This frame holds the filter over a pool cleaner's dirt tray; owners lift it out and hose it. Datum: the tray's top face, at its centre.

The tray opening is 237.8 × 215.8 mm with R47.4 corners, in a 2.6 mm wall. A rib of the upper body, 1.8 mm thick on a 200 mm square with R30 corners, presses down at z 2.5. Water rises through 180 µm polyester cloth, 194 mm square and 0.2 thick, at z 1, then through foam 190 mm square from z 4 to 14. A grid, 192.8 mm square, holds the foam down with four barbs at y ±40 on both x sides, each 10 wide, 1.6 high and reaching out 1 mm from z 14. A clogged filter loads each barb with 26 N upward.

Tray ribs at x ±64, y ±93 to ±109 reach z −7; an upturned frame must stand on them. Chlorinated water; 30,000 a year.

PP stands chlorine and lets the barbs snap in without cracking anything. The frame is moulded over the cut cloth, so no seam can leak: a plate 2.5 mm thick grips 4 mm of the cloth's edge round a 186 mm opening. That plate fills the gap under the pressing rib.

Three bars each way, 3 mm wide, back the cloth on its downstream side, and the foam lies on them. They only keep the cloth flat. The push of a clogged filter goes through the foam into the grid and returns at the barbs, so a wall round the foam, 2 mm thick at its foot, has four windows, each 11.6 mm wide, for them. Its outer face stays 0.6 mm inside the pressing rib.

A lip 5 mm deep centres the frame with 0.3 mm of play, and clears the tray's ribs by 2 mm. Upside down, the 16 mm wall lands on those ribs and holds the frame 9 mm too high.

The part in CadQuery (millimetres):

```python
"""Filter frame. The mesh's underside is at z = 0."""

import cadquery as cq

PANEL = 2.6  # wall of the dirt tray
GAP = 0.3  # between mouldings
CHAMBER = 100
CHAMBER_R = 30
TUB_X, TUB_Y, TUB_R, TUB_TOP = 121.5, 110.5, 50, 65  # dirt tray, outside
FRAME_T = 2.5
MESH = 194
FOAM_T = 10
MESH_T = 0.2  # polyester screen with 180 micron openings; drawn as a closed sheet
MESH_Z, FOAM_Z = TUB_TOP + 1, TUB_TOP + 4
GRID_Z = FOAM_Z + FOAM_T
GRID_BARB, GRID_BARBS_Y = (10, 1.6), (-40, 40)  # width, height


def oblong(x, y, radius, grow=0.0):
    """A rounded rectangle that reaches x and y from its middle, grown outward."""
    return cq.Sketch().rect(2 * (x + grow), 2 * (y + grow)).vertices().fillet(radius + grow).reset()


def prism(x, y, radius, start, end, grow, draft):
    """An oblong drawn along z; with draft it widens from start to end."""
    first = oblong(x, y, radius, grow)
    last = oblong(x, y, radius, grow + draft * abs(end - start))
    return (
        cq.Workplane("XY", origin=(0, 0, start))
        .placeSketch(first, last.moved(cq.Location(cq.Vector(0, 0, end - start))))
        .loft(ruled=True)
    )


def make_mesh():
    return cq.Workplane("XY").placeSketch(oblong(MESH / 2, MESH / 2, CHAMBER_R - 3)).extrude(MESH_T)


def barb_windows():
    """In both sides of the wall round the foam."""
    wide, high = GRID_BARB
    return (
        cq.Workplane("XY", origin=(0, 0, GRID_Z - 0.2))
        .pushPoints([(0, y) for y in GRID_BARBS_Y])
        .rect(2 * TUB_X, wide + 1.6)
        .extrude(high + 0.3)
    )


def frame_form():
    top, opening = TUB_TOP + FRAME_T, MESH / 2 - 4
    plate = (
        cq.Workplane("XY", origin=(0, 0, TUB_TOP))
        .placeSketch(oblong(TUB_X + 0.5, TUB_Y + 0.5, TUB_R))
        .extrude(FRAME_T)
    )

    rim = (TUB_X, TUB_Y, TUB_R, TUB_TOP, TUB_TOP - 5)  # lip inside the tray
    lip = prism(*rim, -PANEL - GAP, -0.02).cut(prism(*rim, -PANEL - GAP - 1.8, 0.02))

    around = (CHAMBER, CHAMBER, CHAMBER_R, top, GRID_Z + 4.5)  # wall round the foam, inside the shell's rib
    wall = prism(*around, -1.5, -0.015).cut(prism(*around, -3.5, 0.015))

    window = (
        cq.Workplane("XY", origin=(0, 0, TUB_TOP))
        .placeSketch(oblong(opening, opening, CHAMBER_R - 7))
        .extrude(FRAME_T)
    )

    # bars that back the mesh
    bars_z, bars_t = MESH_Z + MESH_T, FOAM_Z - MESH_Z - MESH_T
    bars_y = (
        cq.Workplane("XY", origin=(0, 0, bars_z))
        .pushPoints([(-opening / 2, 0), (0, 0), (opening / 2, 0)])
        .rect(3, 2 * opening + 3)
        .extrude(bars_t)
    )
    bars_x = (
        cq.Workplane("XY", origin=(0, 0, bars_z))
        .pushPoints([(0, -opening / 2), (0, 0), (0, opening / 2)])
        .rect(2 * opening + 3, 3)
        .extrude(bars_t)
    )

    return plate.union(lip).union(wall).cut(barb_windows()).cut(window).union(bars_y.union(bars_x))


result = frame_form().translate((0, 0, -MESH_Z)).cut(make_mesh())
```
